The sprayer's frame has two lengthwise rails, 40 mm high, with inner faces 620 mm apart. Please design the member that joins them. One design serves seven stations, so we need 1,400 a year.

Its top must lie flush with the rails' tops, because decks rest on both. At four stations the 6 mm edge of a cross plate touches its underside along the centreline, level with the rails' undersides, but is not joined to it. At the foremost station a towing eye, 10 mm thick, is welded to the member's front face and underside at mid-length; it reaches 24.5 mm back under the member from the front face.

The worst-placed one carries 2.3 kN spread along its length, which is its share of a full tank doubled for bumps. The foremost also takes a towing pull of 4.3 kN at mid-length, level and square to it; a plate below takes up the pull's offset. The frame is painted and lives in mud and spray.

The towing pull settles the section. With the ends taken as hinged, it bends the member by 4.3 kN × 620 / 4 = 667 N m. A 40 × 40 × 3 mm tube has a section modulus of about 4,700 mm³, so it sees 142 MPa, against 235 MPa for S235. The tank's 2.3 kN adds little trouble: 178 N m, or 38 MPa.

Square tube of the rails' own height lies flush above and below without packing, and it only needs sawing to 620 mm. Both ends are welded shut, so a 5 mm hole in the lower wall vents the tube. In the middle of that wall it would fail: a cross plate's 6 mm edge would cover it and gas would have to leak past the unwelded contact, and at the foremost station the towing eye would be welded right over it, which would leave that tube no vent at all. So the hole lies 250 mm from mid-length and 11 mm off the centreline. There it clears the eye, and the cross plates by 5.5 mm. The plate below the foremost tube touches it from 4.5 to 7.5 mm behind the centreline, and the hole clears that by 1 mm even if the tube is laid with the hole to the rear. The pull's bending is down to a fifth there, and one part still serves all seven stations.

CAD program (build123d, mm):

```python
"""Cross tube."""

from build123d import *

HULL_Y = 350
RAIL = 40
TUBE_WALL = 3


def point(p):
    """A bare number is a height on the z axis."""
    return Vector(p) if isinstance(p, (tuple, Vector)) else Vector(0, 0, p)


def rod(d, a, b, mode=Mode.ADD):
    """A cylinder from point a to point b."""
    a, b = point(a), point(b)
    add(Solid.make_cylinder(d / 2, (b - a).length, Plane(a, z_dir=b - a)), mode=mode)


def bore(d, a, b):
    rod(d, a, b, Mode.SUBTRACT)


VENT_D, VENT_AT = 5, (250, 11)  # clear of the towing eye and of the plates that touch the underside
CROSS_TUBE_HALF = HULL_Y - RAIL


def box_tube(w, h, wall, x0, x1):
    with BuildSketch(Plane.YZ.offset(x0)) as section:
        RectangleRounded(w, h, 2 * wall)
        RectangleRounded(w - 2 * wall, h - 2 * wall, wall, mode=Mode.SUBTRACT)
    extrude(section.sketch, x1 - x0)


with BuildPart() as part:
    box_tube(RAIL, RAIL, TUBE_WALL, -CROSS_TUBE_HALF, CROSS_TUBE_HALF)
    bore(VENT_D, (*VENT_AT, 0), (*VENT_AT, -RAIL))

result = part.part
```
